Every 500 km of travel a fitter opens a port in an aluminium housing to grease a nut, using only a screwdriver; this part shuts that port against oil mist at about 100 °C. The port's seat, our datum, lies at the bottom of an 18 mm counterbore, 5.5 mm below a flat on the outside, and carries a 12 × 16 × 1.5 sealing ring. Below the seat the wall has 7.8 mm of M12 thread, and a grease nipple passes 11.8 mm below the seat as the nut turns. Nothing may stand above the flat. Yearly need: 300.

Brass C360 turns and threads quickly and runs well in an aluminium thread. Nickel plating protects it.

The 17 mm head covers the sealing ring and leaves 0.5 mm all round in the counterbore. It is 4 mm high: on the 1.5 mm ring it ends level with the flat. The shank is 9 mm long, so its end lies 7.5 mm below the seat and stays 4.3 mm from the nipple.

A 9.4 mm relief, 3 mm wide, lets the M12 thread run out before the head, so the head can pull down on the ring.

Two crossed slots, 2.2 mm wide and 2 mm deep, take a screwdriver in either direction. They are 13 mm long and stop inside the head, which keeps an unbroken 2 mm edge.

The part in CadQuery (millimetres):

```python
"""Grease plug. Cross-slotted M12 plug over the nut's grease nipple; the origin is under the head."""

import cadquery as cq

EDGE = 0.5
PLUG_D, PLUG_HEAD, PLUG_SLOT, PLUG_SLOT_W, PLUG_SLOT_DEEP = 17, 4, 13, 2.2, 2
PLUG_THREAD = 12
PLUG_L = 9

PLUG_RELIEF_D, PLUG_RELIEF_W = 9.4, 3

plug = (
    cq.Workplane("XY", origin=(0, 0, -PLUG_L))
    .circle(PLUG_THREAD / 2)
    .extrude(PLUG_L - PLUG_RELIEF_W)
    .faces("<Z").edges().chamfer(1.2)
    .faces(">Z").workplane()
    .circle(PLUG_RELIEF_D / 2)
    .extrude(PLUG_RELIEF_W)
    .faces(">Z").workplane()
    .circle(PLUG_D / 2)
    .extrude(PLUG_HEAD)
    .faces(">Z").edges().chamfer(EDGE)
)

for angle in (0, 90):
    slot = (
        cq.Workplane("XY", origin=(0, 0, PLUG_HEAD))
        .slot2D(PLUG_SLOT, PLUG_SLOT_W, angle)
        .extrude(-PLUG_SLOT_DEEP)
    )
    plug = plug.cut(slot)

result = plug
```
